At each end of a cargo drone's frame, a shelf carries the power board, the small electronic units and the plastic covers. Its datum is the middle of the bulkhead's face, at the height of the shelf's top; x runs outward, y sideways.

- Rests on two brackets at y ±77, with M4 threads at x 24 and 78.
- Board on four press-in standoffs, 4.2 mm, at x 17 and 83, y ±63.
- A lid of 86 x 146 mm, centred at x 50, seals against the shelf with a foam gasket. The surface under it must be flat and closed.
- Four M4 cover posts at x 100 and 130, y ±77.
- Units of up to 90 g on foam pads, 42 x 48 mm, centred at x 118.
- Motor leads run from the board out to the arms, over both side edges and above the shelf, within 44 mm of the bulkhead.
- Vibration, damp. 2,000 a year.

Flat, full of holes and lightly loaded: this is a sheet part. I cut it by laser from 2 mm 5052-H32, which bends without cracking and resists damp, and fold up two edges.

The sheet is 188 mm wide and runs from x 6 to x 142. It overhangs the last bracket screws by 64 mm, and the covers pull on that overhang. The two flanges, 14 mm high along the sides, stiffen it there. They stand outside the cover posts and well clear of the lid.

All bracket screws and posts lie at y ±77, outside the lid's edge at ±73, so only the four pressed-in standoffs pierce the sealed area.

For the first 44 mm from the bulkhead the flanges are left off and the sheet is narrowed to 174 mm. The motor leads go out over the sides there without rubbing on an edge.

CAD program (CadQuery, mm):

```python
"""Electronics tray."""

import cadquery as cq

SIDES = (-1, 1)
CLEAR = {2.5: 2.9, 3: 3.4, 4: 4.5, 5: 5.5, 6: 6.6, 8: 9}
SHEET = 2
SHEET_BEND = 2.5
DECK = (142, 186, 14)
DECK_NOTCH = 44
RIB_Y = 77
RIB_SCREWS = (24, 78)
BOARD_AT = 50
BOARD_HOLES = (33, 63)
POSTS = (100, 130)
POST_Y = 77


def holes(places, d, depth):
    """Holes that go down from each place."""
    return cq.Workplane("XY").pushPoints(places).circle(d / 2).extrude(-depth)


def grid(x, y):
    return [(i * x, k * y) for i in SIDES for k in SIDES]


def trough(width, bottom, start, end, top, radius):
    """A block along x with its two lower long edges rounded."""
    return (
        cq.Workplane("XY", origin=(start, 0, bottom))
        .box(end - start, width, top - bottom, centered=(False, True, False))
        .faces("<Z")
        .edges("|X")
        .fillet(radius)
    )


long, wide, high = DECK
tray = trough(wide + SHEET, -SHEET, 6, long, high, SHEET_BEND + SHEET).cut(
    trough(wide - SHEET, 0, 0, long + 6, high + 6, SHEET_BEND)
)

# the arms' leads leave here
notches = (
    cq.Workplane("XY", origin=(0, 0, -SHEET))
    .pushPoints([(DECK_NOTCH / 2, k * wide / 2) for k in SIDES])
    .rect(DECK_NOTCH, 2 * 6)
    .extrude(high + SHEET)
)

tray = (
    tray.cut(notches)
    .cut(holes([(x, k * RIB_Y) for x in RIB_SCREWS for k in SIDES], CLEAR[4], SHEET))
    .cut(holes([(BOARD_AT + x, y) for x, y in grid(*BOARD_HOLES)], 4.2, SHEET))
    .cut(holes([(x, k * POST_Y) for x in POSTS for k in SIDES], CLEAR[4], SHEET))
)

result = tray
```
